This box crosses the rear of a remote-controlled mower, holds its electrics and ties the frame together. Datum: x from the middle, y rearward from the front wall's face, z up from the underside (mm).

- Frame plates at x = ±300 close its ends; it must locate itself on them.
- Lid skirts fit outside, 173.5 apart. M5 screws: x = 0, ±268; z = 220 front, 123 rear.
- Front wall: 40 mm grommets at x = ±274, z = 176; flatted 6.35 mm aerial socket at (−230, 196); M5 contactor screws at x = −55, 17, z = 168.
- Floor, about y = 86.75: M6 strap bolts at x = 31, 267; M4 driver screws, 80 × 126, about x = −220; M4 rail screws 140 apart at x = −19; six M3 board posts about x = −114, at (±45, ±65), (±32, −10).
- Two batteries, 151 × 98 × 95, 3.8 kg each.
- Frame moment: 350 N m in the front wall's plane.
- Rain, condensation. 600 yearly.

The frame plates already close the ends, so the box can be one trough: front wall, floor and rear wall from a single 2 mm DC01 sheet with two bends. It is 600 mm long. The front wall is 230 mm high and the rear 134.

The tall front wall carries the frame moment. At its weakest section, through a grommet hole and the lid nut's hole above it, 350 N m gives about 31 MPa.

Inside, 168.5 mm between the walls takes the 151 mm batteries with 17.5 mm left for padding. Two 18 mm tabs at each end enter slots in the frame plates and set the position for welding.

All holes are cut in the flat blank. Those for lid, strap, driver and rail take pressed-in nuts, so nobody has to reach under the box with a spanner. The aerial's hole is D-shaped and stops its socket turning. Four 8 mm drains near the corners let condensation out. The box is powder coated with the frame.

The box measures 172.5 mm over its walls, 1 mm less than the lid's skirts leave between them. At 173.5 mm the lid would have no play, and powder on the four meeting faces takes about 0.3 mm. That leaves 0.7 mm for errors in bending; the lid's screws draw its skirts in.

The part in build123d (millimetres):

```python
"""Box, in the mower's axes: the brief's y = 0 lies at y = 290 here, and its z = 0 at z = 344."""

import math
from build123d import *

SIDES = (-1, 1)  # right, left
CLEAR = {3: 3.4, 4: 4.5, 5: 5.5, 6: 6.6, 8: 9, 10: 11, 12: 13}  # ISO 273 medium, but fine for M12
CLINCH = {4: (5.4, 7.9, 2), 5: (6.4, 8.7, 2), 6: (8.7, 11, 4)}  # self-clinching nuts: hole, body, height
COVER_T = 1.5
LID_PLAY = 1  # between the lid's skirts and the box, both walls together: for powder and bending
SKIN = 2
PLATE = 3
BODY_X = 303
REAR = 465
INNER_X = BODY_X - PLATE
TAB = 18
BOX_FRONT, BOX_REAR, BOX_FLOOR, BOX_WALLS, BOX_TAB_Y, BOX_TAB_Z = 290, REAR - COVER_T - LID_PLAY, 344, (574, 478), 430, 542
DRAIN_D, DRAINS = 8, [(s * 288, y) for s in SIDES for y in (303, 450)]  # (x, y)
LID_SCREW_X = (-268, 0, 268)
LID_SCREW_Z = (564, 467)
GROMMET_X, GROMMET_Z, GROMMET_HOLE = 274, 520, 40
BOX_Y = (BOX_FRONT + REAR - COVER_T) / 2  # midway between the lid's skirts
PAD_SQUEEZED = (6, 2)
BATTERY = (98, 151, 95)
BATTERY_X = (100, 198)
STRAP_FOOT = 26
DRIVER_X, DRIVER_SCREWS = -220, [(x, y) for x in (-40, 40) for y in (-63, 63)]
BOARD_X = -114
BOARD_SCREWS = [(s * x, y) for s in SIDES for x, y in ((45, -65), (32, -10), (45, 65))]
DIN_X = -19
DIN_SCREWS = (-70, 70)
ANTENNA = (-230, 540)
SMA_D = 6.35
SMA_FLAT = 2.7
SMA_PLAY = 0.2  # a side, in the wall's D-shaped hole
CONTACTOR, CONTACTOR_SCREWS = (DIN_X, 512), (-36, 36)  # (x, z)


def plus(a, b):
    return a[0] + b[0], a[1] + b[1]


def blend(before, corner, after, r):
    """Start, middle, end and centre of the arc that rounds a corner."""
    p = Vector(*corner[:2])
    a, b = (Vector(*before[:2]) - p).normalized(), (Vector(*after[:2]) - p).normalized()
    half, inward = math.acos(a.dot(b)) / 2, (a + b).normalized()
    centre = p + inward * (r / math.sin(half))
    return p + a * (r / math.tan(half)), centre - inward * r, p + b * (r / math.tan(half)), centre


def outline(corners):
    """A face through corners (u, v) or (u, v, radius)."""
    if sum(a[0] * b[1] - b[0] * a[1] for a, b in zip(corners, corners[1:] + corners[:1])) < 0:
        corners = corners[::-1]
    runs = [blend(corners[i - 1], c, corners[(i + 1) % len(corners)], c[2])[:3] if len(c) > 2 else (Vector(*c),) for i, c in enumerate(corners)]
    edges = []
    for run, following in zip(runs, runs[1:] + runs[:1]):
        if len(run) == 3:
            edges.append(Edge.make_three_point_arc(*run))
        if (following[0] - run[-1]).length > 1e-6:
            edges.append(Edge.make_line(run[-1], following[0]))
    return Face(Wire(edges))


def beside(path, t):
    """The corners of a path that runs t to the left of this one."""
    points = [Vector(*p[:2]) for p in path]
    ways = [(b - a).normalized() for a, b in zip(points, points[1:])]
    return [tuple(p + Vector(-a.Y - b.Y, a.X + b.X) * (t / (1 + a.dot(b))))[:2] for p, a, b in zip(points, ways[:1] + ways, ways + ways[-1:])]


def folded(path, t, r=None):
    """The section of a sheet that lies to the left of path, bent at inside radius r; a third number is the radius of the path itself."""
    near, far = list(path), beside(path, t)
    for k, (a, b, c) in enumerate(zip(path, path[1:], path[2:]), 1):
        turn = (b[0] - a[0]) * (c[1] - b[1]) - (b[1] - a[1]) * (c[0] - b[0])
        radius = b[2] if len(b) > 2 else (r or t) + t * (turn > 0)
        near[k], far[k] = (*b[:2], radius), (*far[k], radius - math.copysign(t, turn))
    return outline(near + far[::-1])


def across(x):
    """The plane at x in which (y, z) are drawn."""
    return Plane.YZ.offset(x)


def lengthwise(y):
    """The plane at y in which (x, z) are drawn; it faces the front."""
    return Plane.XZ.offset(-y)


def block(x0, x1, y0, y1, r=0):
    return outline([(x, y, r) if r else (x, y) for x, y in ((x0, y0), (x1, y0), (x1, y1), (x0, y1))])


def discs(d, points=((0, 0),)):
    return [Face(Wire.make_circle(d / 2, Plane((*p, 0)))) for p in points]


def on(plane, faces):
    return [plane * face for face in faces]


def level(z):
    return Plane.XY.offset(z)


def sma_section(play=0):
    """The barrel of the antenna's socket, with the flat that keeps it from turning."""
    return (discs(SMA_D + 2 * play)[0] & block(-SMA_D, SMA_D, -SMA_D, SMA_FLAT + play)).face()


STRAP_MID = sum(BATTERY_X) / 2
STRAP_HALF = BATTERY[0] + PAD_SQUEEZED[1] + SKIN
STRAP_BOLTS = [(STRAP_MID + s * (STRAP_HALF + STRAP_FOOT - 10), BOX_Y) for s in SIDES]
DRIVER_POINTS = [plus((DRIVER_X, BOX_Y), p) for p in DRIVER_SCREWS]
BOARD_POINTS = [plus((BOARD_X, BOX_Y), p) for p in BOARD_SCREWS]
DIN_POINTS = [(DIN_X, BOX_Y + y) for y in DIN_SCREWS]


def tab(y, z, t, upright):
    return block(y - t / 2, y + t / 2, z - TAB / 2, z + TAB / 2) if upright else block(y - TAB / 2, y + TAB / 2, z - t / 2, z + t / 2)


tabs = [tab(BOX_FRONT + SKIN / 2, BOX_TAB_Z, SKIN, True), tab(BOX_TAB_Y, BOX_FLOOR + SKIN / 2, SKIN, False)]
front_holes = [*discs(CLINCH[5][0], [(x, LID_SCREW_Z[0]) for x in LID_SCREW_X]), *discs(GROMMET_HOLE, [(s * GROMMET_X, GROMMET_Z) for s in SIDES])]
front_holes += discs(CLEAR[5], [plus(CONTACTOR, (x, 0)) for x in CONTACTOR_SCREWS])
front_holes.append(Pos(*ANTENNA) * sma_section(SMA_PLAY))
floor_holes = [*discs(CLINCH[6][0], STRAP_BOLTS), *discs(CLINCH[4][0], DRIVER_POINTS + DIN_POINTS), *discs(4.2, BOARD_POINTS),
               *discs(DRAIN_D, DRAINS)]
with BuildPart() as box:
    extrude(across(-INNER_X) * folded([(BOX_FRONT, BOX_WALLS[0]), (BOX_FRONT, BOX_FLOOR), (BOX_REAR, BOX_FLOOR), (BOX_REAR, BOX_WALLS[1])], SKIN),
            2 * INNER_X)
    extrude(on(across(-BODY_X), tabs), 2 * BODY_X)
    extrude(on(lengthwise(BOX_FRONT + SKIN), front_holes), SKIN, mode=Mode.SUBTRACT)
    extrude(on(lengthwise(BOX_REAR), discs(CLINCH[5][0], [(x, LID_SCREW_Z[1]) for x in LID_SCREW_X])), SKIN, mode=Mode.SUBTRACT)
    extrude(on(level(BOX_FLOOR), floor_holes), SKIN, mode=Mode.SUBTRACT)

result = box.part
```
